Needed: the outermost rear layer of a glass-fronted solar laminate, which keeps weather out and 1,500 V in.

- It covers a laminate of 1,176 x 1,979 mm and bonds to the encapsulant in front of it.
- At two places, 184.8 mm either side of the centre across the width, only 0.06 mm of encapsulant separates live copper from this layer. Count on no insulation from it there; class II applies.
- The laminate's edge sits in a frame groove whose rear wall is 0.85 mm behind the encapsulant. Silicone fills what is left and must stick to this layer.
- Live ribbon ends come through at the centre and 369.6 mm to each side across the width, in pairs that measure 2.2 mm across and 8 mm along the length. Boxes bedded in silicone cover them; the floor window of each is 62 mm across and 14 mm along.
- Sun, rain and -40 to 85 °C, after laminating near 145 °C.
- Volume: 500,000 a year.

At the two thin places this sheet is the insulation, so its core decides the design. I take 0.3 mm of polyester: 1,500 V across it is 5 kV/mm, about a tenth of what such film withstands. Heat-stabilised polyester also keeps its shape at the laminator's 145 °C; the order must ask for it, since ordinary film shrinks by about 1% there, some 20 mm over the length.

Sunlight and damp would age bare polyester, so the weather side carries 0.025 mm of PVDF. Silicone holds poorly on untreated PVDF, and both the frame's silicone and the boxes' beds must stick to it, so the sheet must be ordered with that face corona-treated. A primer of 0.025 mm on the other side bonds to the encapsulant. The total of 0.35 mm leaves 0.5 mm in the groove for silicone.

The sheet is cut from the roll to the laminate's full size. Three openings of 10 x 12 mm pass the ribbon ends with 2 mm free at each edge and 3.9 mm at each face. They are kept inside the boxes' windows, so the silicone beds land on whole sheet. Their corners have a 2 mm radius, because a sharp corner in film starts a tear.

The part in OpenSCAD (millimetres):

```openscad
// Backsheet.

$fn = 96;

CELL_W = 182;
GAP = 2.8;
PITCH_X = CELL_W + GAP;
GROUP_PITCH = 2 * PITCH_X;
LENGTH = 1985;
WIDTH = 1182;
INSET = 3;
BACKSHEET_PLIES = [0.025, 0.3, 0.025];  // primer, PET, PVDF: from the encapsulant to the weather
BACKSHEET_T = BACKSHEET_PLIES[0] + BACKSHEET_PLIES[1] + BACKSHEET_PLIES[2];
PANE = [WIDTH - 2 * INSET, LENGTH - 2 * INSET];
OPENING = [10, 12, 2];  // in rear film and backsheet under each box: width, length, corner radius
GROUP_XS = [-GROUP_PITCH, 0, GROUP_PITCH];
thickness = BACKSHEET_T;

module rounded_rectangle(w, h, r) {
    offset(r = r)
        square([w - 2 * r, h - 2 * r], center = true);
}

linear_extrude(height = thickness)
    difference() {
        square(PANE, center = true);
        for (x = GROUP_XS)
            translate([x, 0])
                rounded_rectangle(OPENING[0], OPENING[1], OPENING[2]);
    }
```
